Fingers, feet and stones have to be kept from a mower's spinning blades, while grass must get in at front and rear. The shield hangs under the cutter motor's carrier and moves with it. Measured down from the carrier's flat face, on the disc's axis, the blades sweep 90 mm radius at 26 mm depth, and the disc's rim, 74 mm in radius, starts at 18 mm. Through holes in the carrier, three M4 threads in the motor can be reached at 24 mm radius, alternating with three screw heads 8 mm wide. A bellows lip 2 mm thick, outside 30.5 mm radius, must be squeezed to 1.6 mm. A hub of 35 mm passes through the middle. The casters' sweep allows 105 mm radius. A loose blade would fly at 21 m/s with 0.8 J. 30,000 a year, always wet.

This is a wide, thin bell that must be tough and never rust, so I mould it in PP-GF30, 2.6 mm thick.

The middle is a flat ring with a 36.4 mm hole, which passes over the hub. Three holes take the M4 screws, and three of 8.8 mm clear the motor's screw heads. Outside 30 mm radius the face steps down by 1.6 mm and clamps the bellows' lip there, so the lip needs no ring of its own. The wall round that step carries every knock on the skirt. With the slope under it ending at 30 mm radius, like the step, it would be only 1.5 mm thick, so the slope lies 0.7 mm further in, which leaves 2 mm and still clears the screw heads. Only beside the three 8.8 mm holes is it thinner, 1.6 mm.

From there the bell slopes out to a skirt of 95.5 mm radius. The blade tips pass nearly 3 mm inside it. The skirt ends 31 mm down, 5 mm below the blades.

At front and rear, 28 slots each let the grass in. They are 3.6 mm wide, 3.9 at the foot, and 9 high, with teeth of 3.4 to 3.9 mm between them: stalks pass, but a fingertip can't reach the blades. The blade tips pass only 5.4 mm behind the skirt's outer face, and behind slots of at most 4 mm ISO 13857 asks for 2 mm of distance. Half as many slots of 8 mm would widen to 8.3 mm at the foot, for which it asks for 80 mm, and they would give little more open width: 114 mm against 105. Slim teeth break and narrow slots clog more easily, so the mowing trial must watch for both, in wet grass. In the middle of the rear too the teeth reach 31 mm down: if they ended level with the blades, a finger or a toe could get in under them, and a loose blade out. That stays the first place to probe in the safety test.

The model, in CadQuery:

```python
"""Shield. It rides with the disc, and all round its skirt reaches 5 under the blades at every setting.
z runs up the disc's axis from the ground, at the middle setting: the carrier's flat face lies at 66. The front is +y."""

import math
import cadquery as cq

DRAFT = 1
CUT_HEIGHT = 40


def tan(degrees):
    return math.tan(math.radians(degrees))


def polar(r, degrees):
    return r * math.cos(math.radians(degrees)), r * math.sin(math.radians(degrees))


def rib(x0, x1, t, root, tip, draft=0.6):
    """A drafted wall along x, t thick at its tip."""
    grow = abs(tip - root) * tan(draft)
    return (
        cq.Workplane("XY", origin=((x0 + x1) / 2, 0, root))
        .rect(x1 - x0 + 2 * grow, t + 2 * grow)
        .workplane(offset=tip - root)
        .rect(x1 - x0, t)
        .loft(ruled=True)
    )


CARRIER_Z = 66
MOTOR_SCREW_R = 24
MOTOR_SCREWS = [polar(MOTOR_SCREW_R, 30 + 120 * k) for k in range(3)]
SHIELD_SCREWS = [polar(MOTOR_SCREW_R, 90 + 120 * k) for k in range(3)]
COMB_Z, COMB_TOP, COMB_SLOT, COMB_PITCH = CUT_HEIGHT - 5, CUT_HEIGHT + 4, 3.6, 4.5  # with their draft the slots stay under 4 at the foot
COMB_ANGLES = [ahead + COMB_PITCH * (k - 13.5) for ahead in (90, 270) for k in range(28)]


def comb_slots():
    """They let the grass in, at the front and the rear, and keep fingertips from the blades."""
    slot = rib(90, 98, COMB_SLOT, COMB_Z - 1, COMB_TOP, DRAFT).val()
    return cq.Compound.makeCompound([slot.rotate((0, 0, 0), (0, 0, 1), a) for a in COMB_ANGLES])


z, w = CARRIER_Z, 2.6
profile = [
    (18.2, z), (30, z), (30.1, z - 1.6), (56, z - 1.6), (92, 54), (95, 50), (95.5, COMB_Z),
    (95.5 - w, COMB_Z), (95 - w, 49.2), (90.6, 51.7), (55.6, z - 1.6 - w), (29.3, z - 1.6 - w), (28.3, z - w), (18.2, z - w),
]
shield = (
    cq.Workplane("XZ")
    .polyline(profile)
    .close()
    .revolve(360, (0, 0, 0), (0, 1, 0))
    .cut(cq.Workplane(obj=comb_slots()))
)
shield = shield.faces(">Z").workplane(origin=(0, 0, z)).pushPoints(MOTOR_SCREWS).hole(8.8)
shield = shield.faces(">Z").workplane(origin=(0, 0, z)).pushPoints(SHIELD_SCREWS).hole(4.3)

result = shield
```
